Two folding propeller blades are carried on a motor by this hub, which turns at up to 4,800 rpm. Heights count from the motor's flat top: the shaft's head, 11 mm across, stands 1.5 mm proud there, and two M3 threads lie 10.5 mm to each side of the axis. Square to that line, 17 mm to each side, each blade swings on a 6.03 mm steel pin with an 8 by 1 mm head, put in from below; its root is 4.5 mm thick, has its mid-plane at 12.55 mm and lies on a 1.6 mm washer, and a strap joins the pins at 15.5 mm. Each blade pulls outward with 890 N, and together they lift with 50 N and need up to 1.5 N m. 360 a year, outdoors.

The blades' pull governs. Washer and half the root put the hub's top face at 8.7 mm, and the pull acts 3.85 mm above it. After a counterbore for the head, each pin is held over 7.5 mm. If the strap did nothing, the pressure at the edge would be 6 × 890 × 7.6 / (6 × 7.5²) + 890 / 45 = 140 MPa, about half of what 6061-T6 yields at.

So the hub is milled from flat bar, and the pin holes are reamed to 6 mm for a press fit. The pin's head stops it from being drawn upward.

In plan it is a 30 mm disc with two arms 15 mm wide, blended by 4.5 mm radii. That leaves 4.5 mm of metal outside each pin.

A recess 11.06 mm wide and 2 mm deep centres the hub on the shaft's head, so the screws need not. Their heads sink in 6 mm counterbores, clear of the blades. A 13 mm square post rises to the strap's underside.

CAD program (CadQuery, mm):

```python
"""Blade hub. The motor's flat top, on which it stands, is at z = 29."""

import cadquery as cq

CAP_HUB_D = 28
SHAFT_HEAD_D = 11
BLADE_PIVOT = 17
PROP_FOOT = 29
PROP_SEAT = 37.7
PROP_POST = 44.5
STRAP_W = 15
HUB_SCREW_SEAT = PROP_FOOT + 2.5
PROP_SCREWS = [(0, -10.5), (0, 10.5)]
BLADE_PIVOTS = [(-BLADE_PIVOT, 0), (BLADE_PIVOT, 0)]
BLADE_PIN_D = 6
BLADE_PIN_HEAD = (8, 1)
FREE = {2.2: 2.6, 2.5: 2.9, 3: 3.4, 4: 4.5, 5: 5.5}

HUB_POST, BLADE_PIN_SEAT = (6.5, 6.5), PROP_FOOT + BLADE_PIN_HEAD[1] + 0.2

foot = cq.Workplane("XY", origin=(0, 0, PROP_FOOT))
seat = cq.Workplane("XY", origin=(0, 0, PROP_SEAT))

strap = foot.slot2D(2 * BLADE_PIVOT + STRAP_W, STRAP_W).extrude(PROP_SEAT - PROP_FOOT)
post = (
    seat.box(2 * HUB_POST[0], 2 * HUB_POST[1], PROP_POST - PROP_SEAT, centered=(True, True, False))
    .edges("|Z")
    .fillet(1)
)

part = (
    foot.circle(CAP_HUB_D / 2 + 1)
    .extrude(PROP_SEAT - PROP_FOOT)
    .union(strap)
    .edges("|Z")
    .filter(lambda e: 10 < abs(e.Center().x) < BLADE_PIVOT - 1 and abs(e.Center().y) > 5)
    .fillet(4.5)
    .union(post)
)

part = (
    part.copyWorkplane(foot)
    .circle((SHAFT_HEAD_D + 0.06) / 2)
    .cutBlind(2)
    .edges(cq.selectors.NearestToPointSelector((0, 0, PROP_FOOT)))
    .chamfer(0.3)
)

part = (
    part.copyWorkplane(seat)
    .pushPoints(PROP_SCREWS)
    .cboreHole(FREE[3], 6, PROP_SEAT - HUB_SCREW_SEAT, PROP_SEAT - PROP_FOOT)
)

part = (
    part.copyWorkplane(foot)
    .pushPoints(BLADE_PIVOTS)
    .circle(BLADE_PIN_D / 2)
    .cutBlind(PROP_SEAT - PROP_FOOT)
    .copyWorkplane(foot)
    .pushPoints(BLADE_PIVOTS)
    .circle((BLADE_PIN_HEAD[0] + 0.5) / 2)
    .cutBlind(BLADE_PIN_SEAT - PROP_FOOT)
)

result = part
```
